The robot's tool flange is held on the end of its hollow quill by one central screw, which is yours.

The quill is 16 mm outside and threaded M12 x 1 inside, 14 mm deep from its end. Between screw and quill lies the flange's web: 1.5 mm thick, with a 12.5 mm hole. The screw's head sits in a recess 18.4 mm across and 3 mm deep, and must stay below the tool face. Air or wires for the gripper have to pass through the middle, at least 5 mm clear. Tighten to 20 N m for about 10 kN, so that the web stays shut when the flange runs into its upper stop; we estimate that blow at 7 to 8 kN. It is fitted from the tool side with a standard key. Indoor air. 300 a year.

The passage and the drive can be the same hole: a 6 mm hexagon broached right through. The key turns it, and the tool's lines use it afterwards.

The head is 18 mm across and 2.7 mm high, so it stays 0.3 mm under the tool face. On the web it bears on the ring from 12.5 to 18 mm, 132 mm², at 76 MPa.

Under the head, a relief 10.5 mm across and 2 mm long passes the web, so the thread starts clean inside the quill. The screw is 12 mm long and has just under 10 mm of thread engaged. In the relief, 86.6 mm² less 31.2 for the hexagon leaves 55 mm², or 180 MPa at 10 kN.

The thin head is weaker. The shank pulls on it at a mean radius of 4.3 mm, and the quill's end backs the web at 7.1 mm. Over that lever of 2.8 mm, 10 kN dishes the head with 10 000 x 2.8 / 2π = 4460 N mm. Its ring is 5.8 mm wide and 2.7 mm high, and yields right through at 5.8 x 2.7² / 4 = 10.6 mm³ times the yield stress. So it needs 420 MPa, if the shank lends no help. Plain C45 has about 300 MPa: in that steel the head can dish and lose the preload. The screw must be turned from 42CrMo4, quenched and tempered to a yield stress of at least 650 MPa. It is blackened, which adds no thickness to the fine thread.

CAD program (FreeCAD, mm):

```python
"""Quill end screw. Tightened to 20 N m with thread lock. Its socket runs through, and passes the tool's lines; z = 0 is the face of its head."""

import math

import FreeCAD as App
import Part
from FreeCAD import Vector

QUILL_THREAD = 12
QUILL_PITCH = 1
END_SCREW_HEAD, END_SCREW_RELIEF, END_SCREW_LENGTH, END_SCREW_SOCKET = (18, 2.7), (10.5, 2), 12, 6


def hexagon(across_flats, z=0):
    radius = across_flats / 2 / math.cos(math.radians(30))
    points = [
        Vector(radius * math.cos(math.radians(60 * i)), radius * math.sin(math.radians(60 * i)), z)
        for i in range(6)
    ]
    return Part.Face(Part.makePolygon(points + points[:1]))


(head, head_h), r, top, c = END_SCREW_HEAD, QUILL_THREAD / 2, END_SCREW_LENGTH, 0.7 * QUILL_PITCH
relief, relief_h = END_SCREW_RELIEF

screw = Part.makeCylinder(head / 2, head_h, Vector(0, 0, -head_h))
screw = screw.multiFuse([
    Part.makeCylinder(relief / 2, relief_h),
    Part.makeCylinder(r, top - c - relief_h, Vector(0, 0, relief_h)),
    Part.makeCone(r, r - c, c, Vector(0, 0, top - c)),
]).removeSplitter()
screw = screw.cut(hexagon(END_SCREW_SOCKET, -head_h).extrude(Vector(0, 0, head_h + top))).removeSplitter()

result = screw
Part.show(result)
```
